This pinion sits on a servo motor's shaft and drives the last wrist axis of a robot, in grease. Distances run from the motor's mounting face along the shaft. The shaft is Ø24 and ends at 58, with an 8 x 7 x 32 key centred at 38 and an M8 thread in its end; the motor's pilot stands out to 9, and a shoulder on the shaft ends at 12. The mating wheel has module 2 and 58 teeth, lies between 44 and 64, and its axis is 96 mm away. Beside it on that axis is a Ø132 wheel, from 68 to 88. Peak torque is 46 Nm at about 3,400 rpm, in both directions. Make 600 a year.

Centres of 96 mm at module 2 make 96 teeth in all, so the pinion has 38. They run from 43 to 65, which covers the wheel by 1 mm at each side and clears the next wheel by 3. At 46 Nm the tooth force is 1,210 N.

It is turned and hobbed in 16MnCr5, case-hardened, and ground in the bore. The flanks stay as hobbed.

A Ø42 sleeve carries the teeth. Its mouth is at 14, clear of the motor's pilot and of the shaft's shoulder. The bore bottoms on the shaft's end, and an M8 screw through a 22 mm thick end wall pulls it tight. That end reaches 80, and passes the Ø132 wheel with 9 mm to spare.

The keyway is blind, so the bore ends in a Ø33 undercut, 8 long, where slotting tool and grinding wheel run out. It lies under the teeth, where the metal is thickest. The key's flank sees 53 MPa.

The model, in build123d:

```python
"""J6 pinion. z = 0 is the motor's mounting face, and the shaft points to -z, so the brief's distances are negative here."""

import math
from collections import namedtuple
from build123d import *

BREAK = 0.5  # on turned edges
SHARP_BELOW = 23  # smaller bores are drilled to size, and their edges only deburred
BACKLASH = 0.04  # off a spur gear's tooth, over its module
Thread = namedtuple("Thread", "pitch clear head key sink")
METRIC = {4: Thread(0.7, 4.5, 7, 3, 8), 5: Thread(0.8, 5.5, 8.5, 4, 9.5), 6: Thread(1, 6.6, 10, 5, 11), 8: Thread(1.25, 9, 13, 6, 14.5),
          10: Thread(1.5, 11, 16, 8, 17.5), 12: Thread(1.75, 13.5, 18, 10, 20), 16: Thread(2, 17.5, 24, 14, 26), 20: Thread(2.5, 22, 30, 17, 33)}
Keyed = namedtuple("Keyed", "wide high deep")
KEYS = {6: Keyed(6, 6, 3.5), 8: Keyed(8, 7, 4), 10: Keyed(10, 8, 5)}  # DIN 6885 A
X, Y, Z = Vector(1, 0, 0), Vector(0, 1, 0), Vector(0, 0, 1)
SIDES = (-1, 1)  # the two flanks of a tooth space
CUT = Mode.SUBTRACT
Keyseat = namedtuple("Keyseat", "size d middle long")
Teeth = namedtuple("Teeth", "module count low high")


def polar(r, angle):
    return r * math.cos(math.radians(angle)), r * math.sin(math.radians(angle))


def across(axis, h):
    return Plane.YZ.offset(h) if axis == X else Plane.XZ.offset(-h) if axis == Y else Plane.XY.offset(h)


def facing(at, way, x_dir=None, turn=0):
    """The place of a piece whose own z points along way."""
    return Location(Plane(at, x_dir or (Y if abs(way.X) > 0.5 else X), way)) * Rot(0, 0, turn)


def outline(points, plane=Plane.XY):
    """A sketch through corners (u, v) or (u, v, radius)."""
    with BuildSketch(plane) as sketch:
        Polygon(*[p[:2] for p in points], align=None)
        for u, v, radius in (p for p in points if len(p) > 2):
            fillet(sketch.vertices().sort_by_distance((u, v))[0], radius)
    return sketch.sketch


def oblong(u0, u1, v0, v1, *radius):
    return [(u0, v0, *radius), (u1, v0, *radius), (u1, v1, *radius), (u0, v1, *radius)]


def prism(axis, points, a, b, mode=Mode.ADD):
    return extrude(outline(points, across(axis, a)), b - a, dir=axis, mode=mode)


def barrel(axis, d, a, b, centre=(0, 0), mode=Mode.ADD):
    with BuildSketch(across(axis, a)) as sketch, Locations(centre):
        Circle(d / 2)
    return extrude(sketch.sketch, b - a, dir=axis, mode=mode)


def revolved(profile, way=Z, at=(0, 0, 0), mode=Mode.ADD):
    """Revolves corners (diameter, height) or (diameter, height, radius) about the line through at."""
    plane = Plane(facing(at, way))
    section = outline([(d / 2, *rest) for d, *rest in profile], Plane(plane.origin, plane.x_dir, -plane.y_dir))
    return revolve(section, Axis(at, way), mode=mode)


def stepped(outer, inner=(), edge=BREAK):
    """The section of a turned piece. outer, inner: height, diameter, height, ... from below; outside corners are broken."""
    def corners(run):
        return [(run[k], run[k + j]) for k in range(1, len(run), 2) for j in (-1, 1)]
    bore = corners(inner or (outer[0], 0, outer[-1]))
    points = corners(outer) + bore[::-1]
    points = [p for p in points if points.count(p) == 1]
    section = []
    for a, b, c in zip(points[-1:] + points, points, points[1:] + points[:1]):
        back, on = Vector((a[0] - b[0]) / 2, a[1] - b[1]), Vector((c[0] - b[0]) / 2, c[1] - b[1])
        if (b not in bore or b[0] >= SHARP_BELOW) and on.cross(back).Z > 0 and min(back.length, on.length) > 2 * edge:
            section += [(round(b[0] + 2 * edge * w.X, 3), round(b[1] + edge * w.Y, 3)) for w in (back.normalized(), on.normalized())]
        else:
            section.append(b)
    return section


def keyway_top(size, bore):
    return bore / 2 + KEYS[size].high - KEYS[size].deep + 0.3


def keyway(size, bore, low, high):
    prism(Z, oblong(0, keyway_top(size, bore), -size / 2, size / 2), low, high, CUT)


def flank(module, count, backlash):
    """One side of a 20 degree involute tooth space, from root to tip: radius and angle from the space's middle."""
    pitch, press = module * count / 2, math.radians(20)
    base, root, tip = pitch * math.cos(press), pitch - 1.25 * module, pitch + module
    def angle(r):
        at = math.acos(min(base / r, 1))
        return math.degrees((math.pi * module / 2 + backlash) / (2 * pitch) + math.tan(at) - at - math.tan(press) + press)
    return [(r, angle(r)) for r in (root + (tip - root) * k / 6 for k in range(7))]


def hob(teeth, backlash=None):
    side, pitch = flank(teeth.module, teeth.count, backlash or BACKLASH * teeth.module), 360 / teeth.count
    outside = side[-1][0] + 1
    with BuildSketch(Plane.XY.offset(teeth.low - 1)) as space:
        with BuildLine():
            left, right = ([polar(r, pitch / 2 + s * a) for r, a in side] for s in SIDES)
            Spline(*left)
            Spline(*right)
            Line(left[0], right[0])
            Polyline(left[-1], polar(outside, pitch / 2 - side[-1][1]), polar(outside, pitch / 2 + side[-1][1]), right[-1])
        make_face()
    cutter = extrude(space.sketch, teeth.high - teeth.low + 2, dir=Z, mode=Mode.PRIVATE)
    with PolarLocations(0, teeth.count):
        add(cutter, mode=CUT)


def tip(teeth):
    return teeth.module * (teeth.count + 2)


Motor = namedtuple("Motor", "square corner flange long pilot circle screw shaft reach key end_screw")
SMALL = Motor(130, 164, 12, 190, 110, 145, 8, 24, 58, Keyseat(8, 24, -38, 32), 8)
PINION_MOUTH, CHIP_ROOM = -14, 8


def pinion_section(teeth, motor, sleeve, grip):
    """A pinion on a sleeve that takes the motor's shaft; grip: what its end screw passes."""
    seat = -motor.reach - grip
    nose = (seat, sleeve, teeth.low) if seat < teeth.low else (teeth.low,)
    sunk = (teeth.low, METRIC[motor.end_screw].sink + 0.5, seat) if seat > teeth.low else (seat,)
    return stepped((*nose, tip(teeth), teeth.high, sleeve, PINION_MOUTH), (*sunk, METRIC[motor.end_screw].clear, -motor.reach, motor.shaft, PINION_MOUTH))


def undercut(motor):
    """At the floor of the bore for a motor's shaft, where the keyway's tool and the grinding wheel run out: its diameter and its two ends."""
    return math.ceil(2 * math.hypot(keyway_top(motor.key.size, motor.shaft), motor.key.size / 2) + 1), -motor.reach, CHIP_ROOM - motor.reach


def blind_keyway(motor):
    barrel(Z, *undercut(motor), mode=CUT)
    keyway(motor.key.size, motor.shaft, CHIP_ROOM - motor.reach, PINION_MOUTH)


PINION_GRIP = 22
MOTOR_FACE = -168  # from the robot's elbow, as are the wheels' heights below; the pinions' are from the motor's face
J4_WHEEL, J5_WHEEL, J6_WHEEL = Teeth(2, 72, -76, -56), Teeth(2, 64, -100, -80), Teeth(2, 58, -124, -104)
WRIST_WHEELS = (J4_WHEEL, J5_WHEEL, J6_WHEEL)
PAIR_TEETH = 96
J4_PINION, J5_PINION, J6_PINION = WRIST_PINIONS = [Teeth(w.module, PAIR_TEETH - w.count, MOTOR_FACE - w.high - 1, MOTOR_FACE - w.low + 1) for w in WRIST_WHEELS]
J4_PINION_SECTION, J5_PINION_SECTION, J6_PINION_SECTION = (pinion_section(p, SMALL, 42, PINION_GRIP) for p in WRIST_PINIONS)
section = J6_PINION_SECTION
teeth = J6_PINION
motor = SMALL

with BuildPart() as pinion:
    revolved(section)
    hob(teeth)
    blind_keyway(motor)

result = pinion.part
```
